Hollow shaft that turns a robot's forearm tube. Distances run rearward from its joint face with the tube.

- Tube: recess of 180 mm, 3 deep; twelve M10 threads on a 156 mm circle, screwed from behind; O-rings of 130 and 170 mm bore.
- Lip seal on 180 mm, at 7 to 20.
- Taper bearings: 120 mm bore at 45 to 83, and 110 mm bore at 370 to 408. A loose spacer follows to 416.
- Gear wheel: 100 mm bore, hub from 416 to 483, with a 28 × 16 × 50 key. A self-locking KM 19 nut (M95 × 2) clamps it up to 500.
- Lip seal on 90 mm, at 513 to 525.
- Two leads of 14 and 10 mm pass inside; a 26 mm plug must pass beside one of them.
- Load: 3,000 Nm peak torque, and 5 kNm bending at the front bearing.
- Turns ±300° in oil. 400 a year.

Everything threads on from the rear, so the diameters fall in that order: 120, 112, 110, 100, 95 and 90 mm. Each part slides over the smaller seats to its own. The front carries a 180 mm flange, 25 mm thick, whose rim is also the seal's running face.

A 66 mm bore leaves ample room for leads and plug. Behind the front bearing the section is 112/66 mm: 5 kNm / 121 cm³ = 41 MPa. Ductile iron bears that easily, and hollow cast bar saves boring out solid stock. It is turned, then ground on its seats.

The bearing seats are 0.03 mm tight. The wheel seat is 0.08 mm tight, which by estimate holds 4,700 Nm before the key helps. The wheel stops on the shoulder at 416, so the nut's force stays out of the bearings. A 92 mm relief lets the thread run out. The flange's twelve 11 mm holes leave room for screw heads beside the 136 mm shoulder.

CAD program (FreeCAD, mm):

```python
"""Tube shaft. z runs forward along its axis, and the joint face with the tube lies at z = 240."""

import math
import FreeCAD as App
import Part
from FreeCAD import Vector

X, Z = Vector(1, 0, 0), Vector(0, 0, 1)
CLEAR = {10: 11}  # ISO 273


def steps(z, *lengths):
    """The (radius, z) line of a stepped shaft or bore: where it starts, then (diameter, where that ends)."""
    line = []
    for d, end in lengths:
        line += [(d / 2, z), (d / 2, end)]
        z = end
    return line


SHRINK = 0.08
TIGHT = 0.03
SLIP = 0.04
WHEEL_KEY = (28, 16, 50, 10)  # DIN 6885 B: width, height, length, depth in the shaft
FRONT_BEARING = (120, 180, 38)  # bore, d, width
REAR_BEARING = (110, 170, 38)
FRONT_SEAL = (180, 200, 13)
REAR_SEAL = (90, 110, 12)
FRONT_BEARING_X = 157
WHEEL_4_SHOULDER = -176
TUBE_JOINT = 240
SHAFT_BORE = 66
WHEEL_4_SEAT = 100
NUT_THREAD = 95
SHAFT_BOLTS = (156, 12)  # shaft and tube are two pieces, as the lathe takes 650
OUTSIDE = steps(-290, (REAR_SEAL[0], -263), (NUT_THREAD, -244), (NUT_THREAD - 3, -240),
                (WHEEL_4_SEAT + SHRINK, WHEEL_4_SHOULDER), (REAR_BEARING[0] + TIGHT, -125), (112, 150),
                (FRONT_BEARING[0] + TIGHT, FRONT_BEARING_X + FRONT_BEARING[2]), (136, 215),
                (FRONT_SEAL[0] - SLIP, TUBE_JOINT))
INSIDE = steps(-290, (SHAFT_BORE, TUBE_JOINT))


def chamfered(line, edge):
    """The closed (radius, z) line of a turned piece, with its square outer corners broken."""
    path = [Vector(r, 0, z) for r, z in line]
    broken = []
    for k, b in enumerate(path):
        back, ahead = b - path[k - 1], path[(k + 1) % len(path)] - b
        size = min(edge, back.Length * 0.4, ahead.Length * 0.4)
        if back.x * ahead.z - back.z * ahead.x > 0:
            broken += [b - back * (size / back.Length), b + ahead * (size / ahead.Length)]
        else:
            broken.append(b)
    return broken


def turned(line, edge):
    """Revolves a turned piece about z."""
    points = chamfered(line, edge)
    return Part.Face(Part.makePolygon(points + points[:1])).revolve(Vector(0, 0, 0), Z, 360)


def key_seat(key, d, z, r):
    """The pocket of a square-ended key in a shaft along z; its corners of radius r lie beyond the key."""
    width, _, length, depth = key
    length += 2 * r
    pocket = Part.makeBox(depth + 1, width, length, Vector(d / 2 - depth, -width / 2, z - length / 2))
    return pocket.makeFillet(r, [e for e in pocket.Edges if e.BoundBox.XLength > depth])


def screw_holes(pcd, count, screw, depth):
    """Clearance holes on a bolt circle, set half a pitch off the axes."""
    holes = []
    for k in range(count):
        a = math.radians((k + 0.5) * 360 / count)
        base = Vector(pcd / 2 * math.cos(a), pcd / 2 * math.sin(a), TUBE_JOINT - depth - 0.5)
        holes.append(Part.makeCylinder(CLEAR[screw] / 2, depth + 1, base, Z))
    return holes


shaft = turned(OUTSIDE + INSIDE[::-1], 1)
shaft = shaft.cut(key_seat(WHEEL_KEY, WHEEL_4_SEAT, -208, 5))
shaft = shaft.cut(screw_holes(*SHAFT_BOLTS, 10, 25))

result = shaft
Part.show(result)
```
